- Stops a small hinged hatch flush with the console round it, and gives its quarter-turn lock something to catch.
- Datum: middle of the hatch's upper edge; v upward, depth from the outer face.
- Hatch and console are both 2 mm steel. The hatch is 118 mm wide; its opening is 119.5 mm wide and ends at v = 0.75.
- The lock's cam reaches up to v = 8. Its catching face lies 5.6 mm deep.
- The console's sheet bends away at v = 14.
- Someone may press on the shut hatch with about 100 N.
- 60 a year.

A flat strip welded behind the opening's upper edge does both jobs. It projects below that edge, so the hatch lands on it and stays level with the console.

Between the sheet's back, 2 mm deep, and the cam's face at 5.6 mm there are 3.6 mm. I take 3 mm S235, which leaves the cam 0.6 mm of play.

The strip is 17 mm high, from v = -7.5 to 9.5. The hatch rests on 7.5 mm of it, 8.75 mm lies behind the console for the weld, and it ends clear of the bend. The cam, reaching to v = 8, finds metal over the whole of its reach.

At 138 mm it is longer than the opening by about 9 mm at each end, so it can be welded there too. It is laser-cut, with 2 mm corners and no holes or bends, and coated together with the console.

The model, in FreeCAD:

```python
"""Hatch stop.

The origin is the middle of the lower edge of the console's sloping face, y up the slope and z outward.
The brief's datum, the middle of the hatch's upper edge, lies at (21, 179, 0): v = y - 179, depth = -z.
"""

import FreeCAD as App
import Part
from FreeCAD import Vector

SKIN = 2  # every cover, door and panel
JAMB_T = 3
HATCH = (118, 144)
HATCH_AT = (21, 107)


def pad(size, corner, z0, z1, at=(0, 0)):
    box = Part.makeBox(size[0], size[1], z1 - z0, Vector(at[0] - size[0] / 2, at[1] - size[1] / 2, z0))
    uprights = [e for e in box.Edges if abs(e.Vertexes[0].Z - e.Vertexes[-1].Z) > 0.001]
    return box.makeFillet(corner, uprights)


stop = pad((HATCH[0] + 20, 17), 2, -SKIN - JAMB_T, -SKIN, (HATCH_AT[0], HATCH_AT[1] + HATCH[1] / 2 + 1))

result = stop
Part.show(result)
```
